A robot gripper's jaws are pulled by two flat plastic rods, and every rod end swings on one of these. Take the face of the plastic moulding that carries the pivot as datum. The rod's eye lies on the near side of it, 3 mm thick with a 5.7 mm bore, chamfered 0.3 mm at both ends. The moulding has a hole 4.55 mm across and 2.8 mm deep, and behind that a captive M3 nut. An M3 × 10 screw comes from the rod's side. The screw has to be fully tight while the rod stays free, and plastic must not creep under the clamping. If the gripper stalls, a rod pulls with up to 270 N; in normal work it is far less. The joint runs dry. Eight thousand a year.

To be tight and free at once, the screw must clamp metal only. So the bush runs all the way from screw head to nut, 7.1 mm, and the rod turns on its outside. It is turned from C360 brass, which machines fast and runs dry against nylon, and nickel plated.

The spigot is 4.6 mm across and 2.8 mm long. It presses into the hole with 0.05 mm of grip and meets the nut at the far end. A small chamfer starts it.

The journal is 5.5 mm across, 0.2 mm under the rod's bore, and 3.3 mm long, which leaves the 3 mm eye 0.3 mm of end play. The eye's chamfers leave 2.4 mm of it bearing, so at a stall the pressure is 270 / (5.5 × 2.4) = 20 MPa, bearable for a moment. A flange of 7.5 mm overlaps the bore's chamfered mouth, 6.3 mm across, by 0.6 mm all round and keeps the rod on. All diameters and the 3.1 mm bore come from one chucking, so they are concentric.

CAD program (build123d, mm):

```python
"""Bush."""

from build123d import *

LEAD_IN = 0.3
BUSH_D = 5.5
BUSH_L = 3.3
BUSH_FLANGE_D = 7.5
BUSH_FLANGE_T = 1
BUSH_BORE = 3.1
SPIGOT_D = 4.6
SPIGOT_L = 2.8

with BuildPart() as bush:
    with BuildSketch(Plane.XZ):
        Polygon((BUSH_BORE / 2, -SPIGOT_L), ((SPIGOT_D - LEAD_IN) / 2, -SPIGOT_L), (SPIGOT_D / 2, LEAD_IN - SPIGOT_L), (SPIGOT_D / 2, 0), (BUSH_D / 2, 0), (BUSH_D / 2, BUSH_L),
                (BUSH_FLANGE_D / 2, BUSH_L), (BUSH_FLANGE_D / 2, BUSH_L + BUSH_FLANGE_T), (BUSH_BORE / 2, BUSH_L + BUSH_FLANGE_T), align=None)
    revolve(axis=Axis.Z)

result = bush.part
```
